Above the motor of a toy race car, a small level roof finishes the tower behind the roll hoop; it has no load beyond handling. Distances run backward from the hoop's rear face and sideways from the centre line. An upright fin, 2.5 mm thick, offers a level edge up to 14.75 mm back, with a tab 4 mm long and 2.5 mm high centred at 5.25 mm; a pair of leads comes down 12.5 mm to the right and must stay free. The car sells 20,000 a year.

The leads set the width. At 19 mm, the roof ends 9.5 mm from the centre line and leaves them 3 mm.

It is a plain rectangle, laser-cut from 2.5 mm plywood, so the fin's tab ends flush with its top. The slot is 3.9 x 2.4 mm, 0.1 mm under the tab both ways, and its grip is enough for a piece that carries nothing.

The front edge stays 0.5 mm behind the hoop, so the roof can be pressed down without catching. From there it runs back 16.75 mm, which covers the end of the fin's edge by 2.5 mm. The corners are rounded to 0.5 mm.

The model, in CadQuery:

```python
"""Roof. X points forward from its rear edge, Y to the left from the centre line, Z up from its underside. HOOP_X (the middle of the hoop's thickness), ROOF_REAR and ROOF_SLOT_X count forward from the car's rear axle."""

import cadquery as cq

PLY = 2.5  # basswood three-ply, as gauged for each batch (2.3 to 2.7): the width of the slots follows it, their length and the holes don't
GRIP = 0.1  # a slot is this much under its tab, both ways
SLOT = PLY - GRIP
PLAY = 0.5  # between pieces that only cross or pass each other
CORNER_R = 1
HOOP_X = 28
ROOF_REAR = 9.5
ROOF_W = 19
ROOF_SLOT_X = 21.5
ROOF_TAB = 4

length = HOOP_X - PLY / 2 - PLAY - ROOF_REAR
roof = (
    cq.Workplane("XY")
    .box(length, ROOF_W, PLY, centered=(False, True, False))
    .edges("|Z")
    .fillet(CORNER_R / 2)
    .cut(
        cq.Workplane("XY")
        .center(ROOF_SLOT_X - ROOF_REAR, 0)
        .rect(ROOF_TAB - GRIP, SLOT)
        .extrude(PLY)
    )
)

result = roof
```
